One side of a robot frame faces a gangway and needs a see-through guard. The opening is 1,521.7 wide between posts, from 335 to 1,994 above the floor. In the two top corners, above 1,958, joint plates stand up to 10.2 in from the posts.

Six fixings carry the guard. From the opening's centre line they sit at ±719.9, at heights 440 and 1,890, and on the centre line at 376.1 and 1,953.3. Each is an 11 mm steel spigot in a rubber bush 14 across, made for a 6 mm sheet. The frame is only true to a few millimetres. The robot swings 2 kg at 3 g across a workspace of 1,100, so a part could fly off at 5.7 m/s. The hall runs from 10 to 40 °C. A sheet this size fits neither our router nor our saw. 20 a year.

A flying part brings ½ × 2 × 5.7² = 32 J, so I choose 6 mm polycarbonate; acrylic is clear too but cracks. The impact itself is still to be tested.

The outline is 1,496 by 1,633, which is 28 mm beyond the hole centres. That leaves 13 mm to the posts and at least 2.8 mm to the joint plates in the top corners. A wider margin would soon touch them. Corners are rounded to 10.

The laser is the one machine that takes the sheet, but it leaves a poor edge in this plastic. It cuts only the outline, which is scraped clean. The six 14 mm holes carry the panel, so they are drilled, at places marked off from the finished frame. Over 20 K the sheet grows about 1 mm each way from its middle, and the 1.5 mm of rubber round each spigot takes that.

The model, in CadQuery:

```python
"""Guard panel, lying flat: x runs from the opening's centre line, y is the height above the floor, z goes through the sheet."""

import cadquery as cq

POST_PITCH = 1636
POST = 114.3
BEAM_H = 133.35
BEAM_Z = 2061
RAIL = 76.2
RAIL_Z = 297
SPAN = POST_PITCH - POST
HOLDER_EYE = 41
HOLDER_Z = (440, 1890)
PANEL_T, PANEL_EDGE, PANEL_HOLE, PANEL_CORNER = 6, 28, 14, 10
PANEL_HOLES = [(s * (SPAN / 2 - HOLDER_EYE), z) for s in (-1, 1) for z in HOLDER_Z] + [(0, RAIL_Z + RAIL / 2 + HOLDER_EYE), (0, BEAM_Z - BEAM_H / 2 - HOLDER_EYE)]

low, high = PANEL_HOLES[-2][1], PANEL_HOLES[-1][1]
panel = (
    cq.Workplane("XY")
    .center(0, (low + high) / 2)
    .rect(SPAN - 2 * HOLDER_EYE + 2 * PANEL_EDGE, high - low + 2 * PANEL_EDGE)
    .extrude(PANEL_T)
    .edges("|Z")
    .fillet(PANEL_CORNER)
)
holes = cq.Workplane("XY").pushPoints(PANEL_HOLES).circle(PANEL_HOLE / 2).extrude(PANEL_T)

result = panel.cut(holes)
```
